Half a turn of this table swaps two plates between loading and treatment. Sizes are in mm, from its axis and underside. The spindle's 54 flange has M4 threads at x=±21.

Two stations, 180° apart, are each centred on y=-72. Each carries:
- a plate, 85.48 x 127.76, at x=26.5, and a 2 mm pin at x=-12.5, y=-132;
- two heater plates, 15.875 x 88, tops at 5, at x=54.5 and x=-61.5, under blocks 110 long;
- a shim, 33.1 x 128 x 0.46, at x=52.85;
- 3 mm block pegs at x=51 and x=-65, 52 either side of centre;
- M3 screws at x=-76.5 and x=-40.3, 42 either side.

Two sinks hang on M3 screws at x=±58±14.4, y=±4. A comb presses 25 N at radius 92. Blocks reach 75 °C. Spills must drip outside a rim 289 across; walls allow 310. Ethanol cleans it. Yearly: 1,000.

Plates, blocks and sinks must all keep their places on one piece, so the table is a disc of 7.94 mm 6061-T6 plate, milled and then anodised against wiping.

The diameter is 304 mm. The nests' corners just break the rim, and a smaller disc would open them further. It also overhangs the deck's rim by 7.5 mm, and spills drip outside.

Each nest is 86.2 x 128.4 mm and 3.18 mm deep, which gives the plate about 0.7 mm of play. Four windows leave 2.5 mm round the heater plates. Sealant fills that joint and keeps hot metal off the table. Where a block overhangs its heater plate outside the nest, a recess leaves 0.7 mm of air under it. A shallower one in the nest's floor takes the shim.

The sinks' threads lie in the full-thickness rib between the nests. They are 5.6 mm deep and leave 2.3 mm closed above, so no liquid follows the screws.

The part in FreeCAD (millimetres):

```python
"""Turntable."""

import FreeCAD as App
import Part
from FreeCAD import Vector

CLEAR = {3: 3.4, 4: 4.5}
PRESS = {2: 1.98, 3: 2.98, 4: 3.97, 8: 7.97}
SINK_D = 9.2


def grid(xs, ys):
    return [(x, y) for x in xs for y in ys]


def pattern(dx, dy, x=0, y=0):
    return grid((x - dx / 2, x + dx / 2), (y - dy / 2, y + dy / 2))


def pos(x, y, z=0):
    return App.Placement(Vector(x, y, z), App.Rotation())


def turn(a):
    return App.Placement(Vector(0, 0, 0), App.Rotation(Vector(0, 0, 1), a))


TABLE_D = 304
TABLE_T = 7.94
HUB_SCREWS = grid((-21, 21), (0,))
PITCH = 9
ROW_X = 58
STATION_Y = -72
NEST, NEST_X, NEST_LUGS, NEST_PIN = (86.2, 128.4), ROW_X - 3.5 * PITCH, (-46, 46), (-39, -60)  # SBS nest
NEST_Z, FRAME_W, FRAME_T = 4.76, 33.5, 0.46
HEATER = (15.875, 88, 7.94)
STACK_X = -3.5
JOINT_W = 2.5
BLOCK_PEGS = grid((-7,), (-52, 52))
BLOCK_L = 110
SINK_SCREWS = pattern(28.8, 8)
SHROUD_SCREWS = grid((-18.5,), (-42, 42))
HINGE_SCREWS = grid((17.7,), (-42, 42))
STATIONS = [turn(a) * pos(0, STATION_Y) for a in (0, 180)]
ROWS, STRIPS = ([s * pos(x, 0) for s in STATIONS] for x in (ROW_X, -ROW_X))
SINKS = [turn(a) * pos(ROW_X, 0) for a in (0, 180)]


def each(places, points):
    return [place * pos(*p) for place in places for p in points]


def drill(shape, places, d, depth=TABLE_T + 1):
    """Holes from the underside."""
    return shape.cut([Part.makeCylinder(d / 2, depth + 1, place.Base - Vector(0, 0, 1)) for place in places])


def rounded_face(corners):
    """Face with square corners, each given as (x, y, radius)."""
    points = [Vector(x, y, 0) for x, y, r in corners]
    arcs = []
    for i, (x, y, r) in enumerate(corners):
        p = points[i]
        u = (points[i - 1] - p).normalize()
        v = (points[(i + 1) % len(points)] - p).normalize()
        middle = p + (u + v) * r - (u + v).normalize() * r
        arcs.append((p + u * r, middle, p + v * r))
    edges = []
    for i, (start, middle, end) in enumerate(arcs):
        edges.append(Part.Arc(start, middle, end).toShape())
        edges.append(Part.LineSegment(end, arcs[(i + 1) % len(arcs)][0]).toShape())
    return Part.Face(Part.Wire(edges))


def rounded_rectangle(x, w, h, r):
    return rounded_face([(x - w / 2, -h / 2, r), (x + w / 2, -h / 2, r),
                         (x + w / 2, h / 2, r), (x - w / 2, h / 2, r)])


def nest_outline():
    w, h = NEST
    left = -w / 2 - 2
    corners = [(left, -h / 2, 1.65), (w / 2, -h / 2, 1.65), (w / 2, h / 2, 1.65), (left, h / 2, 1.65)]
    for y in reversed(NEST_LUGS):  # the plate bears on two lugs
        corners += [(left, y + 2.5, 1.65), (left + 2, y + 2.5, 0.3),
                    (left + 2, y - 2.5, 0.3), (left, y - 2.5, 1.65)]
    return rounded_face(corners)


def frame_outline():
    return rounded_rectangle((NEST[0] - FRAME_W) / 2, FRAME_W, NEST[1], 1.65)


def window_outline(grow, length=HEATER[1]):
    return rounded_rectangle(STACK_X, HEATER[0] + 2 * grow, length + 2 * grow, grow)


NESTS = [s * pos(NEST_X, 0) for s in STATIONS]

table = Part.makeCylinder(TABLE_D / 2, TABLE_T)
rim = [e for e in table.Edges if isinstance(e.Curve, Part.Circle) and e.CenterOfMass.z > TABLE_T / 2]
table = table.makeChamfer(1, rim)
for outline, places, floor in ((nest_outline(), NESTS, NEST_Z), (frame_outline(), NESTS, NEST_Z - FRAME_T),
                               (window_outline(JOINT_W, BLOCK_L), STRIPS, NEST_Z - FRAME_T), (window_outline(JOINT_W), ROWS + STRIPS, 0)):
    pocket = outline.extrude(Vector(0, 0, TABLE_T))
    table = table.cut([pocket.transformed((pos(0, 0, floor) * place).toMatrix()) for place in places])
table = drill(table, each(STRIPS, SHROUD_SCREWS + HINGE_SCREWS), 3)
table = drill(table, each(NESTS, [NEST_PIN]), PRESS[2])
table = drill(table, each(ROWS + STRIPS, BLOCK_PEGS), PRESS[3])
table = drill(table, each(SINKS, SINK_SCREWS), 3, 5.6)
table = drill(table, [pos(*p) for p in HUB_SCREWS], CLEAR[4])
sink_h = (SINK_D - CLEAR[4]) / 2
table = table.cut([Part.makeCone(CLEAR[4] / 2, SINK_D / 2, sink_h, Vector(x, y, TABLE_T - sink_h)) for x, y in HUB_SCREWS])

result = table.removeSplitter()
Part.show(result)
```
